Under the keyboard of a display piano hangs the lyre: two posts with a box and two pedals at the bottom. It must not touch the shelf, or the piano will rock.

Datum: the shelf is z = 0, and x = 0 is the line of the sockets, positive to the tail. The case's underside is at z = 56. It has two sockets, 5.4 mm deep, at y = ±7: one round, 3.4 mm across, the other a slot, 3.4 x 4.4 mm, along y. Two bracing wires, 2 mm thick, come down from the tail side, 21° off vertical, and end at x = 8.2, y = ±6, z = 3.5. They are glued into guides in the case's floor and into the lyre, whose pegs are glued into their sockets. The legs leave 68 mm free between them.

A finger may push the pedals towards the tail with 10 N. Sixty a year.

The wires should take the push, so each ends in a heel behind the pedal box, with a bore 2.4 mm across and 3 mm deep on the wire's axis. That spares the two 3 mm pegs at the top from being pried out.

Box, pedals, posts and heels are one resin print, which leaves nothing to align at this size. It stands upright, with supports under the box and pedals. The posts flare at 45 degrees into heads 15 mm across, so the heads need no supports; they also cover the sockets.

The underside is cut flat at z = 2, which keeps the box off the shelf. The posts are turned in outline, down to 3.8 mm at the thinnest neck, and the pedals are 2.4 mm thick. The whole piece still needs a push test.

CAD program (FreeCAD, mm):

```python
"""Lyre."""

import math

import FreeCAD as App
import Part
from FreeCAD import Vector

GAP = 0.2
PEG_L = 5
LEAD = 0.4
LEG_H = 56
LYRE_X, POST_Y, BOX_L, BOX_W, BOX_CORNER, BOX_TOP = 29.2, 7, 14, 23, 0.4, 14
BOX_LEVELS = [(2, 1.4), (2.6, 1.4), (3.6, 0), (8.2, 0), (9, 1.5), (10.2, 1.5), (11.2, 0.3), (13, -0.3), (BOX_TOP, -1.3)]  # z, projection
HEAD_R, HEAD_H, LYRE_PEG_D = 7.5, 2, 3
POST_TURNING = [
    (3.1, BOX_TOP), ((3, 15.4), (2.5, 17)), ((3.1, 17.8), (2.4, 18.6)), (1.9, 19.2), (1.9, 20.4), (3, 20.8),
    ((4.1, 22.4), (3, 24)), (2.2, 24.4), (2.2, 25), (3.3, 25.4), ((4, 26.3), (3.3, 27.2)), (2.6, 27.6),
    ((3.6, 28.8), (3.9, 30.6)), ((3.5, 38), (2.6, 47)),
    (2.6, 49), (HEAD_R, LEG_H - HEAD_H), (HEAD_R, LEG_H)]  # flared heads, which run into each other
PEDAL_Y, PEDAL_Z, PEDAL_L, PEDAL_ROOT = 6.5, 4.4, 7.6, 1.2
PEDAL_W, PEDAL_NECK, PEDAL_T, PEDAL_EDGE, PEDAL_PAD = 3.8, 2.2, 2.4, 0.8, 220
STAY_D, STAY_X, STAY_Y, STAY_Z, STAY_LEAN = 2, 37.4, 6, 3.5, 21
STAY_L, STAY_SEAT, HEEL_R = 63, 3, 2.7  # its ends, in a heel of the box and a guide in the floor
SIDES = (-1, 1)
STAY_FEET = [Vector(STAY_X, side * STAY_Y, STAY_Z) for side in SIDES]
STAY_AXIS = Vector(math.sin(math.radians(STAY_LEAN)), 0, math.cos(math.radians(STAY_LEAN)))


def turned(outline):
    """A solid of revolution about z."""
    start = here = Vector(0, 0, outline[0][1])
    edges = []
    for step in outline:
        if isinstance(step[0], tuple):
            middle, end = [Vector(r, 0, z) for r, z in step]
            edges.append(Part.Arc(here, middle, end).toShape())
        else:
            end = Vector(step[0], 0, step[1])
            edges.append(Part.makeLine(here, end))
        here = end
    top = Vector(0, 0, here.z)
    edges += [Part.makeLine(here, top), Part.makeLine(top, start)]
    return Part.Face(Part.Wire(edges)).revolve(Vector(0, 0, 0), Vector(0, 0, 1), 360)


def tangent_arc(start, tangent, end):
    """An arc that leaves start along the unit vector tangent."""
    length = (end - start).Length
    chord = (end - start) * (1 / length)
    middle = start + (tangent + chord) * (length / 2 / (1 + tangent.dot(chord)))
    return Part.Arc(start, middle, end).toShape()


def rounded_rectangle(length, width, radius, z):
    """A horizontal wire, centred on the z axis."""
    x, y = length / 2 - radius, width / 2 - radius
    centres = [Vector(x, y, z), Vector(-x, y, z), Vector(-x, -y, z), Vector(x, -y, z)]
    offsets = [Vector(0, radius, 0), Vector(-radius, 0, 0), Vector(0, -radius, 0), Vector(radius, 0, 0)]
    edges = []
    for i, centre in enumerate(centres):
        edges.append(Part.makeCircle(radius, centre, Vector(0, 0, 1), 90 * i, 90 * (i + 1)))
        edges.append(Part.makeLine(centre + offsets[i], centres[(i + 1) % 4] + offsets[i]))
    return Part.Wire(edges)


pad_x = PEDAL_W / 2 - PEDAL_L
pad_angle = math.radians(180 - PEDAL_PAD / 2)
neck_x = pad_x + PEDAL_W / 2 * math.cos(pad_angle)
neck_y = PEDAL_W / 2 * math.sin(pad_angle)
pad = Part.Arc(Vector(neck_x, neck_y, 0), Vector(-PEDAL_L, 0, 0), Vector(neck_x, -neck_y, 0)).toShape()
root = [Vector(PEDAL_ROOT, side * PEDAL_NECK / 2, 0) for side in SIDES]
necks = [
    tangent_arc(
        Vector(neck_x, side * neck_y, 0), Vector(math.sin(pad_angle), -side * math.cos(pad_angle), 0), end)
    for side, end in zip(SIDES, root)
]
pedal_outline = Part.Wire([pad, necks[0], Part.makeLine(root[0], root[1]), necks[1]])
pedal = Part.Face(pedal_outline).extrude(Vector(0, 0, PEDAL_T)).translated(Vector(0, 0, -PEDAL_T / 2))
pedal = pedal.makeFillet(PEDAL_EDGE, [edge for edge in pedal.Edges if isinstance(edge.Curve, Part.Circle)])

posts = [Vector(0, side * POST_Y, 0) for side in SIDES]

# pedal box: plinth, body, cornice and hipped top
levels = [
    rounded_rectangle(BOX_L + 2 * out, BOX_W + 2 * out, BOX_CORNER, z)
    for z, out in BOX_LEVELS
]
box = Part.makeLoft(levels, True, True)
parts = [pedal.translated(Vector(-BOX_L / 2, side * PEDAL_Y, PEDAL_Z)) for side in SIDES]
post = turned(POST_TURNING)
parts += [post.translated(position) for position in posts]

# pegs, and heels with the backstays' sockets behind the box
peg_r = LYRE_PEG_D / 2
peg = turned([(peg_r, LEG_H), (peg_r, LEG_H + PEG_L - LEAD), (peg_r - LEAD, LEG_H + PEG_L)])
parts += [peg.translated(position) for position in posts]
seats = [foot - Vector(LYRE_X, 0, 0) for foot in STAY_FEET]
below = Part.makeBox(
    4 * BOX_L, 4 * BOX_W, BOX_W, Vector(-2 * BOX_L, -2 * BOX_W, BOX_LEVELS[0][0] - BOX_W))
for seat in seats:
    heel = Part.makeCylinder(HEEL_R, 2 * STAY_SEAT, seat - STAY_AXIS * STAY_SEAT, STAY_AXIS)
    parts.append(heel.cut(below))
lyre = box.multiFuse(parts).removeSplitter()
for seat in seats:
    lyre = lyre.cut(Part.makeCylinder(STAY_D / 2 + GAP, STAY_L, seat, STAY_AXIS))

result = lyre
Part.show(result)
```
